This hub joins a robot wrist's tilting housing to its drive gear and outer bearing. All distances run outward from the housing's side face, along the tilt axis.

- Housing: 80 mm bore, eight M6 threads on a 92 mm circle, at 33, 71, 109 and 147° from the tool's axis on both sides of it, an O-ring on a 103 mm circle.
- Lip seal for a 110 mm track: 1.5 to 9.5 mm.
- Drive gear: 40 mm bore, ten 6.6 mm holes on a 60 mm circle, web from 44.5 to 54.5 mm with a 0.5 mm shim under it. Its M6 heads stand 6 mm behind.
- Taper bearing 30 × 55 × 17: 63.5 to 80.5 mm.
- A pinion ends 43 mm from the axis, between 11 and 46 mm.
- A bevel wheel in the housing sweeps 6 mm past the face: within 33 mm of the axis at the face, and within 28 mm from 3.5 mm on.

Peak torque is 400 N·m, in oil. 1,500 a year.

One turned piece of 42CrMo4 keeps the pilot, seal track, gear seat and bearing journal in line. The track and the journal are ground.

A 3 mm spigot centres the hub in the housing. The flange is 110 mm across and 9.5 mm thick: its rim is the seal track and its underside shuts the O-ring. The eight screw heads are sunk into it.

The body is 76 mm across and passes the pinion by 5 mm. Its end has ten M6 threads for the gear. At 15 kN a screw, which takes class 12.9, friction between degreased faces holds 10 × 15,000 × 0.15 × 0.030 = 675 N·m, well over the peak. Oil left between them, at 0.10, would cut that to 450 N·m, so they are wiped dry before the gear goes on. A 40 mm spigot centres the gear and runs on 9 mm behind it, so the screw heads stay 3 mm clear of the bearing.

The hub is hollow from the housing side. It is 73 mm wide to 3.5 mm past the face, then 62 mm wide to 8 mm, which lets the bevel wheel turn. A 44 mm bore goes on to 28 mm.

The model, in FreeCAD:

```python
"""Bend hub. z runs outward from the spigot's end, which lies 3 mm inside the housing's side face; x lies along the tool's axis."""

import math
import FreeCAD as App
import Part
from FreeCAD import Vector


def ring(radius, angles):
    return [(radius * math.cos(math.radians(a)), radius * math.sin(math.radians(a))) for a in angles]


def length_of(steps):
    return sum(length for _, length in steps)


LEAD_IN = 0.5
SLIP = 0.04
K6 = 0.01
DRILL_POINT = 140
PITCH = 1  # M6
TILT_BORE = 80
HUB_SCREWS = ring(46, [a + turn for turn in (0, 180) for a in (33, 71, 109, 147)])
RING_SCREWS, RING_BORE, RING_SEAT = ring(30, range(0, 360, 36)), 40, 76
CAGE_ROOM = 9  # from a ring gear's back to its bearing's cone: the screws' heads stay 3 clear of the cage
HUB_SEATS = 6.3

# steps of (d, length) from z = 0
OUTSIDE = [(TILT_BORE - SLIP, 3), (110, 9.5), (RING_SEAT, 34.5), (RING_BORE - SLIP, 10.5 + CAGE_ROOM), (30 + 2 * K6, 17)]
INSIDE = [(73, 6.5), (62, 4.5), (44, 20), (0, 43.5 + CAGE_ROOM)]


def turned(profile):
    """Revolves a profile of (radius, height) about z."""
    points = [Vector(r, 0, z) for r, z in profile]
    face = Part.Face(Part.makePolygon(points + points[:1]))
    return face.revolve(Vector(0, 0, 0), Vector(0, 0, 1), 360)


def drill_tip(r):
    return r / math.tan(math.radians(DRILL_POINT / 2))


def stepped(steps, side):
    """The (radius, z) line of a stepped shaft (side 1) or bore (side -1), with a lead-in chamfer on each edge that stands out."""
    line, z, radii = [], 0, [-1000 * side, *(d / 2 for d, _ in steps), -1000 * side]
    for before, r, after, (_, length) in zip(radii, radii[1:], radii[2:], steps):
        first, last = (r and (r - other) * side > LEAD_IN + 0.1 for other in (before, after))
        line += [(r - side * LEAD_IN, z), (r, z + LEAD_IN)] if first else [(r, z)]
        z += length
        line += [(r, z - LEAD_IN), (r - side * LEAD_IN, z)] if last else [(r, z)]
    return line


part = turned(stepped(OUTSIDE, 1) + stepped(INSIDE, -1)[::-1])

# counterbored screw holes in the flange
r, depth = 6.6 / 2, 4
head_r, head_height = 11 / 2, 6.5
hub_hole = turned([
    (0, head_height), (head_r, head_height), (head_r, 0),
    (r, 0), (r, -depth), (0, -depth - drill_tip(r)),
])
holes = [hub_hole.translated(Vector(x, y, HUB_SEATS)) for x, y in HUB_SCREWS]

# a thread is plain to its depth, with the tap drill's hole beyond
r, depth = 6 / 2, 14
core, run_out = r - PITCH / 2, 2.5 * PITCH
ring_hole = turned([
    (0, 0), (r, 0), (r, -depth), (core, -depth),
    (core, -depth - run_out), (0, -depth - run_out - drill_tip(core)),
])
ring_level = length_of(OUTSIDE[:-2])
holes += [ring_hole.translated(Vector(x, y, ring_level)) for x, y in RING_SCREWS]

result = part.cut(holes)
Part.show(result)
```
